Lower half of a robot vacuum's gearbox, over a swivelling wheel carrier. Origin: swivel axis, at this part's underside; x right, y forward, mm.

- Base: posts with 2.1 holes for 2.6 screws at (±22, -13) and (±31, 12); a 36.7 bore collar, notched under the second pin.
- Carrier: a 6.05 neck turns in this part up to +4.1; two shoes slide on the underside at radius 15 with 2.8 N.
- Fixed 2 mm pins at (-15.5, 26) and (-13.8, 15.6), from -1.2; their gears start at +2.2, the second 16.7 across.
- Turning 2 mm shaft at (-6, 8.6); its 16.7 gear spans +4.8 to +7.
- Main gear on the swivel axis, underside +7.9; the carrier hangs from it when the robot is lifted.
- Motor along x at y 26, height 11.5: can 20 high, 15 deep, x -1.5 to 23.5; end bosses 6 and 10.
- Cover meets it at +11.5, with three 2 mm screws.
- 200,000 a year.

A neck and a shaft turn in this part and two shoes slide under it, so I mould it in acetal and need no bushes. Walls and floor are 1.5 mm.

The floor alone can't hold the pins. Each gets a blind seat in a boss that also reaches 2.2 mm below the underside, which gives about 2.9 mm of grip below the lead-in. The neck's bore is 6.2 mm at its top and opens downward with the draft.

The turning shaft's boss stands beside the second pin's gear. I cut it back to leave 0.5 mm to the teeth. That would leave only about 0.5 mm of wall, so a 1.4 mm slot opens the boss on that side. Under the main gear a C-shaped wall ends 0.2 mm short of it and carries the swivel when the robot is picked up. The wall's gap lets the shaft's gear pass.

The motor lies in a cradle: half-round seats take its two end bosses, and a rib bears on its flat so the can doesn't turn. Four ears reach the base's posts.

The model, in FreeCAD:

```python
"""Gear case. The brief's origin lies at (0, 72, 21.5) here; the axes run the same way."""

import FreeCAD as App
import Part
from FreeCAD import Vector
from math import acos, atan2, cos, degrees, dist, radians, sin, sqrt, tan

THIN = 1.5
DRAFT = 1.0
BORE_DRAFT = 0.6
BLEND = 0.8  # inside corners: half a wall
GEAR_BORE = 2.1
PRESS_BORE = 1.94
CLEAR = 2.9
SMALL_BOSS = 4.4
SMALL_PILOT = 1.6
SWIVEL, SWIVEL_D = (0, 72), 37
MODULE = 0.5
SHIFT = 0.3
PINION = 10
WHEEL = 32
CROWN = 24
TOP_GEAR = 24
CENTRES = MODULE * (PINION + WHEEL) / 2
CROWN_R = MODULE * CROWN / 2
CASE_Z, SPLIT_Z, CASE_HALF, CASE_FRONT = 21.5, 33, 25.4, 107.4
CASE_FLOOR = CASE_Z + THIN
CASE_EARS = ((-22, 59), (22, 59), (-31, 84), (31, 84))
CASE_SCREWS = ((-13, 66), (13, 66), (17, 84))
MOTOR_X = -1.5
MOTOR_Y = 98
MOTOR_FLATS = 15
MOTOR_L = 25
MOTOR_SHAFT = 9.5
PINION_L = 4
FIRST = (MOTOR_X - MOTOR_SHAFT + PINION_L / 2 - CROWN_R - 0.5, MOTOR_Y)
THIRD = (-MODULE * TOP_GEAR / 2, SWIVEL[1] + sqrt(CENTRES**2 - (MODULE * TOP_GEAR / 2) ** 2))
FIRST_Z = 23.7
THIRD_Z = 26.3
MAIN_Z = 29.4
NECK_D = 6
NECK_Z = 25.6
GEAR_PIN_Z = 20.3
PIN_BOSS = 4.4
FIRST_BOSS = 3.7


def polar(r, angle, centre=(0, 0)):
    return centre[0] + r * cos(radians(angle)), centre[1] + r * sin(radians(angle))


def at(centre, z=0, turn=0):
    return App.Placement(Vector(*centre, z), App.Rotation(Vector(0, 0, 1), turn)).toMatrix()


def bearing(a, b):
    return degrees(atan2(b[1] - a[1], b[0] - a[0]))


def profile(*points):
    """A closed outline through (radius, height) points."""
    corners = [Vector(r, 0, z) for r, z in points]
    return Part.Face(Part.makePolygon(corners + corners[:1]))


def turned(*points):
    return profile(*points).revolve(Vector(0, 0, 0), Vector(0, 0, 1), 360)


def oblong(w, l, at=(0, 0)):
    """A rectangle's outline, as a function of its inset."""
    def outline(inset=0):
        x, y = w / 2 - inset, l / 2 - inset
        corners = [Vector(at[0] + i * x, at[1] + j * y, 0) for i, j in ((-1, -1), (1, -1), (1, 1), (-1, 1))]
        return Part.makePolygon(corners + corners[:1])
    return outline


def tapered(outline, root_z, tip_z, angle=DRAFT, tip_r=0):
    """A drafted prism that has the outline's size at root_z and narrows toward tip_z, where its edges may be rounded."""
    root = outline(0).translated(Vector(0, 0, root_z))
    tip = outline(abs(tip_z - root_z) * tan(radians(angle))).translated(Vector(0, 0, tip_z))
    body = Part.makeLoft([root, tip], True, True)
    if tip_r:
        body = body.makeFillet(tip_r, level(body, tip_z).Edges)
    return body


def level(body, z):
    """The largest flat face at height z."""
    return max((f for f in body.Faces if abs(f.CenterOfMass.z - z) < 0.01), key=lambda f: f.Area)


def roots(body, z):
    """The edges in which walls and bosses stand on that face."""
    floor = level(body, z)
    return [edge for wire in floor.Wires if not wire.isSame(floor.OuterWire) for edge in wire.Edges]


def post(d, root_z, tip_z, centre, angle=DRAFT):
    """A boss or a cored hole, d across at its tip."""
    height = abs(tip_z - root_z)
    return Part.makeCone(d / 2 + height * tan(radians(angle)), d / 2, height, Vector(*centre, root_z), Vector(0, 0, tip_z - root_z))


def disc(d, z0, z1, centre):
    return Part.makeCylinder(d / 2, z1 - z0, Vector(*centre, z0))


def block(w, l, z0, z1, at=(0, 0)):
    return Part.makeBox(w, l, z1 - z0, Vector(at[0] - w / 2, at[1] - l / 2, z0))


def pilot(d, mouth_z, end_z, centre):
    """A cored hole for a tapping screw, a pin or a shaft, with a lead-in."""
    way, depth = (1 if end_z > mouth_z else -1), abs(end_z - mouth_z)
    end_r = d / 2 - (depth > 3) * depth * tan(radians(BORE_DRAFT))
    hole = turned((0, mouth_z - way), (d / 2 + 0.3, mouth_z - way), (d / 2 + 0.3, mouth_z), (d / 2, mouth_z + way * 0.4), (end_r, end_z), (0, end_z))
    return hole.translated(Vector(*centre, 0))


def tip_r(count, shift):
    """Full-depth teeth: a 10 to 32 stage has a contact ratio of 1.4, and 1.1 with all its play taken up."""
    return MODULE * (count / 2 + shift + (0.95 if shift > 0 else 1))


SECOND = polar(CENTRES, bearing(THIRD, FIRST) + degrees(acos(dist(THIRD, FIRST) / 2 / CENTRES)), THIRD)


def case_outline(inset=0):
    r = SWIVEL_D / 2 + THIN - inset
    half, front, corner = CASE_HALF - inset, CASE_FRONT - inset, 2.6 - inset
    right, left = polar(r, -25, SWIVEL), polar(r, 205, SWIVEL)
    knee_y = right[1] + (half - right[0]) / tan(radians(25))
    x, y = half - corner, front - corner

    def line(a, b):
        return Part.LineSegment(Vector(*a, 0), Vector(*b, 0)).toShape()

    def arc(a, b, c):
        return Part.Arc(Vector(*a, 0), Vector(*b, 0), Vector(*c, 0)).toShape()

    return Part.Wire([
        arc(left, polar(r, 270, SWIVEL), right),
        line(right, (half, knee_y)),
        line((half, knee_y), (half, y)),
        arc((half, y), polar(corner, 45, (x, y)), (x, front)),
        line((x, front), (-x, front)),
        arc((-x, front), polar(corner, 135, (-x, y)), (-half, y)),
        line((-half, y), (-half, knee_y)),
        line((-half, knee_y), left),
    ])


def ear(x, y):
    r, l = 3.5, 8
    slot = Part.Wire([
        Part.LineSegment(Vector(0, -r, 0), Vector(l, -r, 0)).toShape(),
        Part.Arc(Vector(l, -r, 0), Vector(l + r, 0, 0), Vector(l, r, 0)).toShape(),
        Part.LineSegment(Vector(l, r, 0), Vector(0, r, 0)).toShape(),
        Part.Arc(Vector(0, r, 0), Vector(-r, 0, 0), Vector(0, -r, 0)).toShape(),
    ])
    turn = bearing((x, y), (0, y + 8 * (y < SWIVEL[1])))
    return Part.Face(slot).extrude(Vector(0, 0, THIN)).transformed(at((x, y), CASE_Z, turn))


def motor_seats():
    """The seats of the motor's two bosses."""
    return [
        Part.makeCylinder(6.1 / 2, 2, Vector(MOTOR_X - 2, MOTOR_Y, SPLIT_Z), Vector(1, 0, 0)),
        Part.makeCylinder(10.1 / 2, 3, Vector(MOTOR_X + MOTOR_L, MOTOR_Y, SPLIT_Z), Vector(1, 0, 0)),
    ]


back_y = MOTOR_Y - MOTOR_FLATS / 2
case = tapered(case_outline, CASE_Z, SPLIT_Z, BORE_DRAFT)
case = case.multiFuse([ear(x, y) for x, y in CASE_EARS]).removeSplitter()
case = case.cut(tapered(lambda inset: case_outline(THIN + inset), SPLIT_Z, CASE_FLOOR, BORE_DRAFT, BLEND))
standing = [post(NECK_D + 3, CASE_FLOOR, NECK_Z, SWIVEL)]
standing += [post(SMALL_BOSS, CASE_FLOOR, SPLIT_Z, centre) for centre in CASE_SCREWS]
standing.append(tapered(oblong(15, 1.4, at=(MOTOR_X + 15, back_y - 0.75)), CASE_FLOOR, SPLIT_Z - 2.2, BORE_DRAFT))  # the motor's flat lies on this rib
case = case.multiFuse(standing).removeSplitter()
case = case.makeFillet(BLEND - 0.2, roots(case, CASE_FLOOR))
case = case.cut(block(MOTOR_L + 0.2, 8, CASE_FLOOR, CASE_FLOOR + BLEND, (MOTOR_X + MOTOR_L / 2, MOTOR_Y)))  # room for the rim of the motor's can
case = case.cut([disc(CLEAR, CASE_Z, CASE_FLOOR, centre) for centre in CASE_EARS])

# cradle of the motor
case = case.fuse(tapered(oblong(1.6, CASE_FRONT - back_y - 0.8, at=(MOTOR_X - 0.85, (CASE_FRONT + back_y - 0.8) / 2)), CASE_FLOOR, SPLIT_Z, BORE_DRAFT)).removeSplitter()
case = case.cut(motor_seats())

# bosses of the gears, the swivel and the cover's screws
bosses = [post(d, CASE_FLOOR, FIRST_Z - 0.1, centre) for centre, d in ((FIRST, FIRST_BOSS), (SECOND, PIN_BOSS))]
bosses += [post(PIN_BOSS, CASE_Z, GEAR_PIN_Z - 1, centre) for centre in (FIRST, SECOND)]
case = case.multiFuse(bosses).removeSplitter()
for centre in (FIRST, SECOND):  # the pins are pressed home in blind seats
    case = case.cut(pilot(PRESS_BORE, FIRST_Z - 0.1, FIRST_Z - 1, centre))
    case = case.cut(disc(PRESS_BORE, GEAR_PIN_Z, FIRST_Z - 1, centre))
# the turning shaft's boss is open toward the second gear, whose teeth pass it by 0.5
boss = post(4.2, CASE_FLOOR, THIRD_Z - 0.1, THIRD, BORE_DRAFT)
boss = boss.cut(post(2 * tip_r(WHEEL, -SHIFT) + 1, THIRD_Z, CASE_FLOOR, SECOND, BORE_DRAFT))
opening = tapered(oblong(3, 1.4, at=(1.5, 0)), THIRD_Z, CASE_FLOOR + 0.3, BORE_DRAFT)
boss = boss.cut(opening.transformed(at(THIRD, turn=bearing(THIRD, SECOND))))
case = case.fuse(boss).removeSplitter()
case = case.cut(pilot(GEAR_BORE + 0.1, THIRD_Z - 0.1, CASE_Z, THIRD))
case = case.cut(post(NECK_D + 0.2, CASE_Z, NECK_Z, SWIVEL, BORE_DRAFT))
# a C-shaped wall under the main gear carries the swivel when the robot is lifted
seat = turned((NECK_D / 2 + 0.3, NECK_Z), (NECK_D / 2 + 1.5, NECK_Z), (NECK_D / 2 + 1.43, MAIN_Z - 0.2), (NECK_D / 2 + 0.37, MAIN_Z - 0.2))
third_gear_room = tapered(oblong(2 * tip_r(WHEEL, -SHIFT) + 1.4, CENTRES, at=(CENTRES, 0)), MAIN_Z, NECK_Z)
case = case.fuse(seat.cut(third_gear_room).transformed(at(SWIVEL, turn=bearing(SWIVEL, THIRD)))).removeSplitter()
case = case.cut([pilot(SMALL_PILOT, SPLIT_Z, CASE_FLOOR, centre) for centre in CASE_SCREWS])

result = case.removeSplitter()
Part.show(result)
```
